This part closes the front of an actuator's gearbox round its output shaft, holds the front ball bearing in place and carries the shaft seal.

Take the gearbox's front face as datum. The bearing sits in a 35 mm bore with its face 3 mm behind the datum. Leave room there for shims, 0.3 mm nominal, and at most 0.1 mm of end play. The shaft is 17 mm and turns slowly in a 17 × 28 × 5 lip seal. Four M4 tapped holes lie on a 24 mm radius, 90° apart. The shaft pushes forwards with up to 330 N.

A bracket with a 65 mm opening surrounds the part, and a turning hub, 32 mm across, starts 6.5 mm in front of the datum. The joint must keep out dust and splashes and keep grease in. We need 3,000 a year.

The cap must centre the seal on the shaft and locate the bearing, so the spigot, joint face and seal seat are turned in one chucking from 6061-T6.

The spigot is 34.96 mm across and 2.6 mm long. That leaves 0.4 mm to the bearing for the shim and end play, while the flange seats metal on metal. The flange is 63 mm across, 1 mm clear of the bracket all round, and 5 mm thick, 1.5 mm clear of the hub.

The seal goes in from behind, against a 2.1 mm lip with a 19 mm bore, so it cannot be pushed out forwards. Counterbores 3.1 mm deep sink the M4 pan heads flush and leave 1.9 mm under them.

A groove 1.5 mm wide and 0.75 mm deep in the joint face takes a 1 mm O-ring cord, squeezed by a quarter. It lies inside the screw circle, so the screw holes need no seals. Paint protects the outside.

The part in OpenSCAD (millimetres):

```openscad
// Bearing cap.

$fn = 96;
eps = 0.01;

CLEAR = 4.5;  // M4
PLAY = 0.02;  // off a shaft in a slip fit
END_PLAY = 0.1;  // each pair of ball bearings is shimmed to this play at most, with shims of 0.1 to 0.6
SHIM_T = 0.3;
CAP_D = 63;
CAP_T = 5;
CAP_SCREW_R = 24;
CAP_SINK_D = 9;
CAP_SINK = 3.1;
CAP_SCREWS = [0, 90, 180, 270];
CAP_SPIGOT = 3;
MAIN_RELIEF_D = 30;
CAP_RING = [37, 1];  // O-ring: bore and cord
CAP_GROOVE = [1.5, 0.75];  // its groove in the joint face: width and depth
MAIN_BEARING = [17, 35, 10];  // 6003-2RS: bore, outside, width
MAIN_SEAL = [17, 28, 5];  // its lip seal: bore, outside, width

CAP_NOSE = CAP_SPIGOT - SHIM_T - END_PLAY;
CAP_GROOVE_D = CAP_RING[0] + CAP_RING[1];
CAP_EDGE = 0.4;  // chamfer of the outer corners
CAP_NOSE_R = MAIN_BEARING[1] / 2 - PLAY;
CAP_OUTSIDE = [
    [CAP_NOSE_R - CAP_EDGE, -CAP_NOSE],
    [CAP_NOSE_R, -CAP_NOSE + CAP_EDGE],
    [CAP_NOSE_R, 0],
    [CAP_D / 2 - CAP_EDGE, 0],
    [CAP_D / 2, CAP_EDGE],
    [CAP_D / 2, CAP_T - CAP_EDGE],
    [CAP_D / 2 - CAP_EDGE, CAP_T]
];
CAP_SEAL_Z = 0.5 - CAP_NOSE;
// from the top down, to close the outline
CAP_INSIDE = [
    [MAIN_SEAL[0] / 2 + 1, CAP_T],
    [MAIN_SEAL[0] / 2 + 1, CAP_SEAL_Z + MAIN_SEAL[2]],
    [MAIN_SEAL[1] / 2, CAP_SEAL_Z + MAIN_SEAL[2]],
    [MAIN_SEAL[1] / 2, CAP_SEAL_Z + 0.5],
    [MAIN_SEAL[1] / 2 + 0.3, CAP_SEAL_Z],
    [MAIN_RELIEF_D / 2, CAP_SEAL_Z],
    [MAIN_RELIEF_D / 2, -CAP_NOSE]
];

// A ring about z, from z = start up.
module ring(bore, d, length, start = 0) {
    rotate_extrude()
        translate([bore / 2, start])
            square([(d - bore) / 2, length]);
}

// A counterbored screw hole through the flange.
module screw_hole() {
    translate([0, 0, -eps])
        cylinder(d = CLEAR, h = CAP_T + 2 * eps);
    translate([0, 0, CAP_T - CAP_SINK])
        cylinder(d = CAP_SINK_D, h = CAP_SINK + eps);
}

module cap() {
    difference() {
        rotate_extrude()
            polygon(concat(CAP_OUTSIDE, CAP_INSIDE));
        for (a = CAP_SCREWS)
            rotate([0, 0, a])
                translate([CAP_SCREW_R, 0, 0])
                    screw_hole();
        ring(CAP_GROOVE_D - CAP_GROOVE[0], CAP_GROOVE_D + CAP_GROOVE[0], CAP_GROOVE[1] + eps, -eps);
    }
}

cap();
```
